- Closes the open back of a cast beam and forms a tray on top, on which a drag chain lies and rolls.
- Datum: the beam's rear face, at mid-length, level with the middle between its two rails. The casting reaches from 127 mm below to 114 mm above.
- Threads in the rear face: M4 at 0 and 440 mm to each side, 110 mm below and 106 mm above.
- End boxes stand 495 mm to each side; their tops are 120 mm up, and the chain must run on level with them.
- The chain lies 72 to 128 mm forward of the rear face. Its foot takes two M4 screws, 246 mm left, 79 and 121 mm forward.
- Leads rise 300 mm left, 48 mm forward, through a grommet for a 48 mm hole.
- Load: 30 N of chain and leads. Workshop dust.
- 200 a year.

Back and tray are one sheet with a single bend, so there is no seam between them for dust. I use 1.52 mm DC01, laser-cut, bent and powder-coated. It is 988 mm long, which leaves 1 mm at each end box.

The top lies exactly 120 mm up, level with the boxes, so the chain meets no step. It reaches 148 mm forward of the beam's rear face, 20 mm past the chain. It stands free of the casting like a shelf, so I check its sag. With 30 N at the chain's middle, 100 mm from the bend, 30 x 100³ / (3 x 210,000 x 289) = 0.16 mm.

Six screws hold the back. The chain's foot screws into two clinch nuts pressed into the tray, because nobody can hold a loose nut under it. The cable hole is cut to 48 mm for its grommet.

CAD program (CadQuery, mm):

```python
"""Beam cover. Closes the beam's back, and its top is the chain's tray.
The origin lies 158 mm forward of the beam's rear face, level with the middle between the rails; y runs to the rear, z up."""

import cadquery as cq

SHEET = 1.52
CLEAR = {3: 3.4, 4: 4.5, 5: 5.5, 6: 6.6, 8: 9, 12: 13.5}
CLINCH = 5.4  # the hole for an M4 clinch nut
COLUMN_DEPTH = 158
OPENING = 495
BOX_TOP = 120
BEAM_COVER_SCREWS = [(x, z) for x in (-440, 0, 440) for z in (-110, 106)]
BEAM_WAY = [(-300, 110)]
CHAIN_Y = (30, 86)
CHAIN_START = -210
CHAIN_MIDDLE = sum(CHAIN_Y) / 2
CHAIN_FOOT_SCREWS = [(CHAIN_START - 36, CHAIN_MIDDLE + y) for y in (-21, 21)]

# Sheet folded along a line, with an inside radius of one thickness
cover = (
    cq.Workplane("YZ")
    .polyline([
        (COLUMN_DEPTH + SHEET, -122),
        (COLUMN_DEPTH + SHEET, BOX_TOP),
        (10, BOX_TOP),
        (10, BOX_TOP - SHEET),
        (COLUMN_DEPTH, BOX_TOP - SHEET),
        (COLUMN_DEPTH, -122),
    ])
    .close()
    .extrude(OPENING - 1, both=True)
    .edges("|X and >Y and >Z")
    .fillet(2 * SHEET)
    .edges(cq.selectors.NearestToPointSelector((0, COLUMN_DEPTH, BOX_TOP - SHEET)))
    .fillet(SHEET)
)

cover = (
    cover
    .copyWorkplane(cq.Workplane("XZ", origin=(0, COLUMN_DEPTH, 0)))
    .pushPoints(BEAM_COVER_SCREWS)
    .hole(CLEAR[4], SHEET)
    .copyWorkplane(cq.Workplane("XY", origin=(0, 0, BOX_TOP)))
    .pushPoints(BEAM_WAY)
    .hole(48, SHEET)
    .copyWorkplane(cq.Workplane("XY", origin=(0, 0, BOX_TOP)))
    .pushPoints(CHAIN_FOOT_SCREWS)
    .hole(CLINCH, SHEET)
)

result = cover
```
